The back of a robot's elbow opens on a slanted flat joint, so that two motors and their leads can be reached. Design the cover for it.

In the joint, u runs from the edge near the link arm and v upward, in mm:

- M6 threads at (14, −98), (14, −24), (14, 50), (24, 122), (92, −108), (162, −106), (232, −105), (85, 122), (215, 114), (295, −84) and (295, −20). They take 10 of screw. The last two are in a side cover, whose seam with the housing crosses the joint at u 254.
- The housing's rear face reaches the joint at u 0 and 25° to it; a side face reaches it at u 308 and 57°. The outside should carry both on.
- The joint's lower edge lies at about v −116 to −110. Its upper edge falls from about v 140 at u 20 to 124 at u 265, then slants to v 0 at u 308. The cover should end flush with both.
- Lead clamps and loops stand up to 35 proud of the joint round u 110.
- It moves with the arm, so each kilogram counts.
- Coolant mist must stay out. Annual number: 1,200.

Carried on, the two faces meet some 110 mm out from the joint, about 105 after the edge is rounded to 14 mm. The cover is thus a hollow wedge. Near u 110 it leaves some 45 mm inside, enough for the clamps and loops.

It is sand-cast on a core in A356. Bending sheet to these slanted faces would leave seams to seal; a casting has none, and it needs only its joint milled and its screw holes and their wells drilled. The wall is 6 mm all over to save mass.

Eleven M6 screws hold the joint closed. Neighbours are 79 mm apart at most, but for two gaps of 130 and 156 mm, along the top and round the upper far corner. A cut gasket could leak there and at the side cover's seam, so the joint closes on liquid gasket. Each screw stands in a boss that is about 27 mm across at the joint and tapers upward. The heads go down 12 mm wells onto 4 mm of metal, so one screw length, 14 mm, serves everywhere however deep the cover is.

At u 0 the wedge would end in a knife edge, so it is cut off blunt at u 4, where it is 2 mm thick.

CAD program (CadQuery, mm):

```python
"""Elbow cover. The joint is z = 0, with the cover above it; x is -u and y is v. ELBOW_FACETS and PARTING are in the arm's own axes."""

import math
import cadquery as cq

ELBOW_FACETS = [((0, -40, 146), (-0.04, 0.1, 1)), ((0, -42, -120), (-0.03, 0.03, -1)), ((0, -42, -120), (-0.03, -0.2, -1)), ((-112, -40, 0), (-1, 0.085, 0)), ((-90, 215, 42), (-1, 0.22, 0.4)),
                ((-90, 215, -71), (-0.31, 0.2, -1)), ((46, 225, 0), (-0.05, 1, 0)), ((-90, 218, 42), (0.05, 1, 0.3)), ((166, 220, 0), (1, 0.5, 0)),
                ((236, -42, 0), (1, 0.03, 0)), ((236, -42, 0), (1, -0.2, 0)), ((150, -42, -120), (1, 0.05, -1.1)), ((150, -42, -120), (1, -0.2, -1.1)), ((0, -118, 0), (0, -1, 0)), ((-112, -48, 0), (-1, -0.2, 0)),
                ((0, -53, 141), (-0.04, -1.2, 1)), ((150, -118, 0), (0.5, -1, 0))]  # a point and the normal of each
ELBOW_EDGE, PARTING_AT, PARTING_ANGLE = 14, (-112, -42), 60
COVER_SCREWS = [(-14, -98), (-14, -24), (-14, 50), (-24, 122), (-92, -108), (-162, -106), (-232, -105), (-85, 122), (-215, 114), (-295, -84), (-295, -20)]
SCREW_CLEAR = 6.6  # M6


def sin(angle):
    return math.sin(math.radians(angle))


def cos(angle):
    return math.cos(math.radians(angle))


PARTING = cq.Plane((*PARTING_AT, 0), (-cos(PARTING_ANGLE), -sin(PARTING_ANGLE), 0), (-sin(PARTING_ANGLE), cos(PARTING_ANGLE), 0))
JOINT = cq.Plane((0, 0, 0), normal=(0, 0, -1))
COVER_END = cq.Plane((-4, 0, 0), normal=(1, 0, 0.1))  # blunts the elbow cover's edge
ELBOW_SEAT = 4


def trimmed(body, plane, offset=0):
    """The body without what lies beyond the plane."""
    return body.cut(cq.Workplane(plane).workplane(offset=offset).rect(4000, 4000).extrude(2000))


def elbow(inset=0):
    """The faceted lump from which the arm housing and its two covers are all cut."""
    lump = cq.Workplane("XY").box(900, 900, 900)
    for point, normal in ELBOW_FACETS:
        lump = trimmed(lump, cq.Plane(point, normal=normal), -ELBOW_EDGE)
    shells = lump.solids().val().shell([], ELBOW_EDGE - inset, kind="arc").Shells()
    outer = cq.Solid.makeSolid(max(shells, key=lambda shell: shell.Area()))
    return cq.Workplane(obj=outer.moved(cq.Location(PARTING).inverse))


def elbow_cover_skin():
    return trimmed(trimmed(elbow(), JOINT), COVER_END)


def elbow_cover_room():
    room = trimmed(elbow(6), COVER_END, -6)
    for x, y in COVER_SCREWS:
        room = room.cut(cq.Workplane(obj=cq.Solid.makeCone(28 / 2, 20 / 2, 135, cq.Vector(x, y, -10))))
    return room


def make_elbow_cover():
    screws = cq.Workplane("XY", origin=(0, 0, -0.1)).pushPoints(COVER_SCREWS).circle(SCREW_CLEAR / 2).extrude(ELBOW_SEAT + 1.1)
    counterbores = cq.Workplane("XY", origin=(0, 0, ELBOW_SEAT)).pushPoints(COVER_SCREWS).circle(12 / 2).extrude(120 - ELBOW_SEAT)
    return elbow_cover_skin().cut(elbow_cover_room()).cut(screws).cut(counterbores)


result = make_elbow_cover()
```
